Two folding blades hang on this hub, which a user pushes and twists onto a drone's anticlockwise motor. Heights are from the motor's top face. The seat there has a 7.75 mm bore with two opposite notches, 10.4 mm across their ends and 3.2 mm wide. After a 48-degree clockwise turn under a roof at 1.3 mm, lugs can rise into pockets whose roof is at 1.7 mm. The seat ends at 2.7 mm. A spring 5 mm across and 3.8 mm long pushes up round the 2.94 mm shaft. The blades' eyes are 3.2 mm thick and turn on 2.68 mm pins, 9 mm to each side, between this hub and an upper bar that starts at 8.5 mm. The pins end in 4.5 mm washers below. At 8,000 rpm each blade, 3.4 g at a mean radius of 55 mm, pulls outward with about 130 N, shared with the upper bar; drive is 0.11 N m and lift 6.5 N. Yearly need: 40,000.

Blade pull is the main load, and glass-filled nylon takes it easily. A flat bar, 25.6 x 7.6 mm and 1.7 mm thick, holds the pins. Beside a pin's hole and its washer's pocket about 6.8 mm² remain, so 65 N gives some 10 MPa.

A 5.2 mm post rises 3.5 mm from the bar to the upper one, which leaves each blade 0.3 mm of end play. Below, a 7.55 mm barrel fits the seat's bore and hides the spring in a 5.4 mm pocket.

Two lugs, 10 mm across their ends, 2.8 mm wide and 1.1 mm thick, pass the notches and turn under the roof. The spring then lifts them into the pockets, where braking can't twist them out.

The lugs' roots lie just under the bar's edges, out of the mould's reach from above, so I cut a shallow notch in the bar over each. The hub then needs only two mould halves and no slide.

The model, in FreeCAD:

```python
"""Anticlockwise propeller hub. z points up from the motor's foot; the motor's top face, from which the brief counts heights, is at z = 18 (BELL_TOP)."""

import math
import FreeCAD as App
import Part
from FreeCAD import Vector

SIDES = (1, -1)
UP, DOWN = Vector(0, 0, 1), Vector(0, 0, -1)
DRAFT = 1
LEAST = 0.6
HUB_TOP = 28.5
BELL_TOP = 18
SHAFT_D = 3
SEAT_ROOF = 19.7
BAR_W = 7.6
BLADE_PIN_R = 9
BLADE_PIN_D = 2.8
LOW_BAR = (21.3, 23)
TOP_BAR = (26.5, HUB_TOP)
RIVET_WASHER = (4.5, 2.2, 0.3)
LUGS = {1: (5, 2.8), -1: (5.7, 1.9)}  # reach and width by the rotor's sense: neither passes the other's notches
LUG_T = 1.1


def tan(angle):
    return math.tan(math.radians(angle))


def post(d, at, height, way=UP, draft=0):
    """A round boss, pin or hole that narrows by its draft."""
    if draft:
        return Part.makeCone(d / 2, d / 2 - height * tan(draft), height, Vector(*at), way)
    return Part.makeCylinder(d / 2, height, Vector(*at), way)


def block(x0, x1, y0, y1, z0, z1):
    return Part.makeBox(x1 - x0, y1 - y0, z1 - z0, Vector(x0, y0, z0))


def lugs(sense, low, high):
    reach, wide = LUGS[sense]
    return post(2 * reach, (0, 0, low), high - low).common(block(-wide / 2, wide / 2, -9, 9, 0, 30))


def bar(low, high):
    half = BLADE_PIN_R + BAR_W / 2
    body = block(-half, half, -BAR_W / 2, BAR_W / 2, low, high)
    upright = [e for e in body.Edges if e.BoundBox.ZLength > (high - low) / 2]
    return body.makeFillet(BAR_W / 2 - 0.1, upright)


def hub_windows(sense):
    """The mould reaches the lugs' tops through these notches in the bar."""
    reach, wide = LUGS[sense]
    window = block(-wide / 2 - 0.2, wide / 2 + 0.2, 3.4, reach + 0.8, SEAT_ROOF, TOP_BAR[0])
    return [window, window.mirror(Vector(0, 0, 0), Vector(0, 1, 0))]


# The barrel's seam is turned to +y, where a lug and a window take it away
barrel = post(BAR_W - 0.05, (0, 0, SEAT_ROOF - LUG_T), LOW_BAR[0] - SEAT_ROOF + LUG_T)
barrel.rotate(Vector(0, 0, 0), UP, 90)

hub = bar(*LOW_BAR).multiFuse([
    barrel,
    lugs(1, SEAT_ROOF - LUG_T, SEAT_ROOF),
    post(5.2, (0, 0, LOW_BAR[1]), TOP_BAR[0] - LOW_BAR[1], draft=DRAFT),
]).removeSplitter()

cuts = [
    post(SHAFT_D, (0, 0, TOP_BAR[0]), 6, DOWN, -LEAST),
    post(5.4, (0, 0, BELL_TOP), 3.8, draft=DRAFT),
    *hub_windows(1),
]
for way in SIDES:
    cuts.append(post(BLADE_PIN_D, (way * BLADE_PIN_R, 0, 20), 4))
    cuts.append(post(RIVET_WASHER[0] + 0.2, (way * BLADE_PIN_R, 0, LOW_BAR[0]), 0.7))
for tool in cuts:
    hub = hub.cut(tool)

result = hub.removeSplitter()
Part.show(result)
```
